The floor of a six-rotor spraying drone's body joins six arms, landing gear and electronics. Sizes run from the body's centre, x along one arm, tail toward -y.

- Arms every 60 degrees. Each arm's clamp has M3 threads at radii 96 and 134, 27 either side of the arm's line. An M3 shell screw passes at radius 115 on the line, and an M3 post stands at radius 87, 13 to its left seen from the centre.
- A second plate lies 40 mm above and shares the arm's load: 120 N upward at radius 702.
- Landing gear, M3: (±84.3, ±48), (±84.3, ±68), (±106.3, ±42), (±106.3, ±74). In flight the tank hangs from it, with 140 N of liquid and batteries.
- Circuit board, M3: (±31, ±18), (±12.5, -112).
- Cable grommets: 22 x 10 at (±12, -88), long side along y; 14 round at (66, -36).
- The shell leaves 293 across the arm faces and 297 across the faces between.
- Pesticide mist; 300 a year.

The arms load this plate in its plane. 120 N at 702 mm gives 120 x 0.587 = 70 N m about the middle of a clamp. Two plates about 42 mm apart turn that into 1.7 kN in the plane of each. Over four screws that is 420 N a hole, or 420 / (3 x 2) = 70 MPa of bearing in 2 mm sheet. 7075-T6 bears that easily.

The landing gear, with the tank on it, pulls across the plane and decides the thickness. Six rotors at 120 N lift 720 N; if all of that hung on the four legs, each would pull with 180 N. A leg's screws lie between two clamps, about 30 mm from the nearest clamp screw on either side, so the plate bends with 90 x 0.03 = 2.7 N m. Over the 30 mm of width that the leg's screws span, that is 2700 / (30 x 2 x 2 / 6) = 135 MPa. 7075-T6 yields at some 480 MPa, so 2 mm is enough.

At that stress the plate needs no ribs or bends. It is a flat laser-cut blank, which needs no tool at 300 a year, and it is anodised against the spray.

The outline has twelve sides: 143 mm from the centre to the arm faces and 140 to those between, with 5 mm corners. That puts the centres of the outer clamp holes 9 mm from the edge and clears the shell. M3 holes are 3.4 mm, so that several dozen screws find their threads together. The grommet openings are cut to the grommets' own sizes.

The model, in CadQuery:

```python
"""Bottom plate."""

from math import cos, radians, sin, tan
import cadquery as cq

ARM_Z = 450
AZIMUTHS = (0, 60, 120, 180, 240, 300)
M3_CLEAR = 3.4
PLATE_T, PLATE_ARM_FLAT, PLATE_SIDE_FLAT, PLATE_CORNER = 2, 143, 140, 5
BODY_H = 40
FLOOR_Z = ARM_Z - BODY_H / 2
CLAMP_R = 90
CLAMP_L = 50
PLATE_SCREWS = [(x, y) for x in (6, 44) for y in (-27, 27)]
POST_D = 6
LIMIT_POST = (CLAMP_R - POST_D / 2, 13)
LEAD_HOLES, LEAD_SLOT_W = ((-12, -88), (12, -88)), 10
LOOM_HOLE = (66, -36)
LOOM_HOLE_D = 14
SKID_X = 275
FOAM_D = 28
SKID_Z = FOAM_D / 2
LEG_Y = 58
SPLAY = 23
SOCKET_HOLES = ((-15, -10), (7, -16), (7, 16), (-15, 10))


def leg_x(z):
    return SKID_X - (z - SKID_Z) * tan(radians(SPLAY))


LEG_TOP_Z = FLOOR_Z - PLATE_T
LEGS = ((1, -1), (1, 1), (-1, -1), (-1, 1))
SOCKET_BOLTS = [(sx * (leg_x(LEG_TOP_Z) + x), sy * (LEG_Y + y)) for sx, sy in LEGS for x, y in SOCKET_HOLES]
BOARD_HOLES = [(x, y) for x in (-31, 31) for y in (-18, 18)]
BOARD_TAB_HOLES = [(x, -112) for x in (-12.5, 12.5)]
LEAD_PITCH = 12


def on_arms(points):
    """Points given in one arm's frame, repeated for all six."""
    return [(x * cos(radians(a)) - y * sin(radians(a)), x * sin(radians(a)) + y * cos(radians(a))) for a in AZIMUTHS for x, y in points]


def twelve_sides(arm_flat, side_flat, corner):
    half = (side_flat - arm_flat * cos(radians(30))) / sin(radians(30))
    points = on_arms([(arm_flat, -half), (arm_flat, half)])
    return cq.Sketch().polygon([*points, points[0]]).vertices().fillet(corner)


CLAMP_PLATE_HOLES = on_arms([(CLAMP_R + x, y) for x, y in PLATE_SCREWS])
CLAMP_MIDDLES = on_arms([(CLAMP_R + CLAMP_L / 2, 0)])
LIMIT_POSTS = on_arms([LIMIT_POST])
BOARD_POSTS = [*BOARD_HOLES, *BOARD_TAB_HOLES]

plate = (
    cq.Workplane("XY")
    .placeSketch(twelve_sides(PLATE_ARM_FLAT, PLATE_SIDE_FLAT, PLATE_CORNER))
    .extrude(PLATE_T)
    .faces(">Z")
    .workplane(origin=(0, 0, 0))
    .pushPoints([*CLAMP_PLATE_HOLES, *CLAMP_MIDDLES, *LIMIT_POSTS, *SOCKET_BOLTS, *BOARD_POSTS])
    .hole(M3_CLEAR)
    .pushPoints([LOOM_HOLE])
    .hole(LOOM_HOLE_D)
    .pushPoints(LEAD_HOLES)
    .slot2D(LEAD_PITCH + LEAD_SLOT_W, LEAD_SLOT_W, 90)
    .cutThruAll()
)

result = plate
```
